Eight air tubes and sensor leads rise beside a moving head, and two of them go down again to it. They need a fixed plate to pass through, so that their loops always start from the same spot.

Take the point midway between the two fixing threads as datum, x to the right, y to the back. The threads, M4, are at x 0, y -20 and 20, in the underside of a bridge whose right edge is at x 8. The rising lines pass at x 87, y 19 and then every 9 mm to the right and 9 mm forward, up to x 150, y -44. The two that descend pass at x 42, y 19 and y 1.

Each line runs in a snap-in bush for a 6.5 mm hole in 2 mm sheet. A side wall stands at x 191. Someone cleaning may tug a line with 20 N. One per machine, 100 a year.

The bushes ask for 2 mm sheet, so this is a flat piece of DC01 steel, laser cut and powder coated.

Ten 6.5 mm holes sit where the lines pass. The rising ones lie on a diagonal, 12.7 mm apart, which leaves 6.2 mm of metal between them. The outline follows them: a strip 58 wide from the bridge, then an arm that slants forward to x 160, well short of the side wall. Rounded corners of 3 to 10 mm keep hoses from chafing.

Two 4.5 mm holes fix it under the bridge, and everything else overhangs. A 20 N tug down on the farthest line acts 150 mm from the screws, where 49 mm of width remain: 20 x 150 / 33 mm³ = 91 MPa, which the steel bears without a stiffening bend.

The part in FreeCAD (millimetres):

```python
"""Hose plate. The midpoint between the two fixing threads lies at x = -192, y = 0; the top face, which meets the bridge, is z = 0."""

import math
import FreeCAD as App
import Part
from FreeCAD import Vector

FRAME = 2
TOWER_W = 528
TOWER_X = -TOWER_W / 2
RISERS = {name: (-105 + 9 * k, 19 - 9 * k) for k, name in enumerate(("cap sensor", "lift reeds", "jaws", "lift down", "lift up", "traverse out", "traverse in", "traverse reeds"))}
DROPS = {name: (-150, RISERS[name][1]) for name in ("cap sensor", "jaws")}
HOSE_SCREWS = [(TOWER_X + 72, y) for y in (-20, 20)]
BUSH_HOLE = 6.5
CLEAR = {3: 3.4, 4: 4.5, 5: 5.5, 6: 6.6, 8: 9, 10: 11, 12: 13}


def path(points):
    """Lines through the points (u, v); a third number rounds that corner."""
    corners, runs = [Vector(p[0], p[1], 0) for p in points], []
    for k, (p, here) in enumerate(zip(points, corners)):
        if len(p) < 3 or not p[2]:
            runs.append([here])
            continue
        a, b = (corners[k - 1] - here).normalize(), (corners[(k + 1) % len(corners)] - here).normalize()
        half = math.acos(a.dot(b)) / 2
        middle = (a + b).normalize()
        runs.append([here + a * (p[2] / math.tan(half)), here + middle * (p[2] / math.sin(half) - p[2]), here + b * (p[2] / math.tan(half))])
    edges = []
    for run, following in zip(runs, runs[1:] + runs[:1]):
        if len(run) == 3:
            edges.append(Part.Arc(*run).toShape())
        if (following[0] - run[-1]).Length > 1e-6:
            edges.append(Part.LineSegment(run[-1], following[0]).toShape())
    return Part.Wire(edges)


def holes(points, diameter, depth):
    return [Part.makeCylinder(diameter / 2, depth, Vector(x, y, -depth)) for x, y in points]


HOSE_BUSHES = [*RISERS.values(), *DROPS.values()]

(left, front), (_, back) = HOSE_SCREWS
(near, _), *_, (far, tip) = RISERS.values()
outline = path([(left - 8, front - 9, 3), (near, front - 9, 10), (far - 12, tip - 10, 6), (far + 10, tip - 10, 4), (far + 10, tip + 6, 6), (near + 6, back + 9, 6), (left - 8, back + 9, 3)])
piece = Part.Face(outline).extrude(Vector(0, 0, -FRAME))
piece = piece.cut(holes(HOSE_SCREWS, CLEAR[4], FRAME) + holes(HOSE_BUSHES, BUSH_HOLE, FRAME))

result = piece
Part.show(result)
```
